This post carries a camera above the deck of a firefighting robot and houses its cables.

- Datum: middle of the foot plate's top face; x to the left, y to the rear, z up.
- The foot plate is 184 x 146 mm with a 40 mm cable hole. Its screw heads, 10.5 mm across, sit at x ±77, y 0 and ±58.
- A 168 mm disc closes the top, its underside at z 480. Camera screw heads, 10 mm across, hang under it at x ±30, y ±45 and need a key.
- A coiled cable 47 mm across hangs inside.
- An air probe enters from the front at x 0, z 443, and a gas sensor from the left at y 0, z 457. Both have M12 x 1 threads, 14 mm long.
- Load: a 2.7 kg camera, taken 195 mm above the top, under jolts of 10 g.
- Rain, spray and heat from fires.
- 120 a year.

The cable and the screw heads set the section. The coil needs more than 47 mm inside, and the camera's screw heads begin at y ±40. Box section of 110 x 60 x 3 mm gives 54 mm inside, and leaves 10 mm between its outer face and the heads for weld and key. In x it ends at ±55, well inside the foot's screws.

Strength follows easily. The jolt is 2.7 × 98 = 265 N, at 675 mm above the foot: 179 N m. Bent across its thin side the tube has a section modulus of 19,800 mm³, so the stress is 9 MPa.

Mild steel S235 welds to foot and disc and takes paint. The piece is a straight saw cut, 480 mm long, with two tapped M12 x 1 holes at the sensors' places. The 3 mm wall gives each three turns of thread, enough for light probes.

CAD program (CadQuery, mm):

```python
"""Mast tube."""

import cadquery as cq

DECK_Z = 482
MAST_W = 110
MAST_D = 60
MAST_WALL = 3
MAST_TOP = 968
FOOT_T = 6
PROBE_Z = 931
GAS_SENSOR_Z = 945


def bore(plane, origin, d, depth):
    return cq.Workplane(plane, origin=origin).circle(d / 2).extrude(-depth)


foot = DECK_Z + FOOT_T
inside = (
    cq.Workplane("XY")
    .rect(MAST_W - 2 * MAST_WALL, MAST_D - 2 * MAST_WALL)
    .extrude(MAST_TOP - foot)
    .edges("|Z")
    .fillet(MAST_WALL)
)
tube = (
    cq.Workplane("XY")
    .rect(MAST_W, MAST_D)
    .extrude(MAST_TOP - foot)
    .edges("|Z")
    .fillet(2 * MAST_WALL)
    .cut(inside)
    .cut(bore("XZ", (0, -MAST_D / 2, PROBE_Z - foot), 12, MAST_WALL))
    .cut(bore("YZ", (MAST_W / 2, 0, GAS_SENSOR_Z - foot), 12, MAST_WALL))
)

result = tube
```
